- Emergency ballast in the flooded nose of an underwater vehicle. When its hanger lets go it must leave at once and lighten the vehicle by at least 8 N in sea water.
- Datum: the release head's lower rim, z downward. The rim is 38 mm outside and 26.4 mm inside; the weight seats on it and must be centred by it.
- A stud hangs down the middle: 9 mm thick to z = 34, then M6 to z = 43, with a 14.2 mm flange nut from z = 34.
- An ejector spring, 19 mm across, works between z = -4 and z = 16 and pushes with 24 N.
- A seating spring, 14 mm across and 12 mm long, presses the weight up from the nut with 120 N.
- The nose skin lies 52 mm below the rim on the axis, 44 mm below it 40 mm further forward, and 43 mm below it 40 mm to either side.
- Months in sea water; lost when used. 20 a year.

This piece is thrown away on the seabed, so it should be cheap and harmless: mild steel turned from bar, zinc plated and painted. Its 147 cm³ weigh 1.16 kg, or 9.9 N in sea water.

The shape is a cone, 52 mm at the seat and 80.6 mm at the bottom. Every millimetre it falls widens the gap to whatever surrounds it, so sand or growth can't wedge it as it could a cylinder. At 44 mm long it ends close to the skin; at the sides its lower edge stands up to 2 mm proud.

A spigot only 3 mm long centres it in the rim. It tapers from 26 to 24 mm, so it lets go as soon as it moves.

The bore is stepped. A 20 mm pocket to z = 16 holds the ejector spring, a 10 mm hole passes the stud, and a 17 mm pocket from z = 22 takes seating spring and nut. Stud and nut end inside it, out of the way of knocks.

The model, in build123d:

```python
"""Drop weight."""

from collections import namedtuple
from build123d import *

EDGE = 0.5
DROP_D = (52, 82)
DROP_H = 44
DROP_SEAT = 22
DROP_NUT_D = 17
DROP_BORE = 10
DROP_SPIGOT_D, DROP_SPIGOT, DROP_POCKET = (26, 24), 3, 16  # tapered, so that it can't wedge as the weight leaves
EJECTOR_D = 19
Via = namedtuple("Via", "along d")  # a point in the middle of an arc


def section(outline, axis):
    """Half section of a round piece from corners (along, diameter) or (along, diameter, chamfer)."""
    spots = [Vector(p[0], p[1] / 2) for p in outline]
    points = []
    for k, (corner, here) in enumerate(zip(outline, spots)):
        if len(corner) == 2:
            points.append((here, isinstance(corner, Via)))
            continue
        along, across = corner[2] if isinstance(corner[2], tuple) else (corner[2], corner[2])
        for other in (spots[k - 1], spots[(k + 1) % len(spots)]):
            way = (other - here).normalized()
            points.append((here + way * (along if abs(way.X) > abs(way.Y) else across), False))
    points.append(points[0])
    with BuildSketch(Plane.XY if axis == Axis.X else Plane.ZX) as half:
        with BuildLine():
            for k, ((a, skip), (b, via)) in enumerate(zip(points, points[1:])):
                if via:
                    ThreePointArc(a, b, points[k + 2][0])
                elif not skip:
                    Line(a, b)
        make_face()
    return half.sketch


def turn(outline, axis=Axis.X, mode=Mode.ADD):
    revolve(section(outline, axis), axis, mode=mode)


with BuildPart() as weight:
    turn([(-DROP_SPIGOT, EJECTOR_D + 1, EDGE), (-DROP_SPIGOT, DROP_SPIGOT_D[1]), (0, DROP_SPIGOT_D[0]), (0, DROP_D[0]), (DROP_H - 2, DROP_D[1] - 1.4), (DROP_H, DROP_D[1] - 1.4, 1),
          (DROP_H, DROP_NUT_D, EDGE), (DROP_SEAT, DROP_NUT_D), (DROP_SEAT, DROP_BORE), (DROP_POCKET, DROP_BORE), (DROP_POCKET, EJECTOR_D + 1)], Axis.Z)

result = weight.part
```
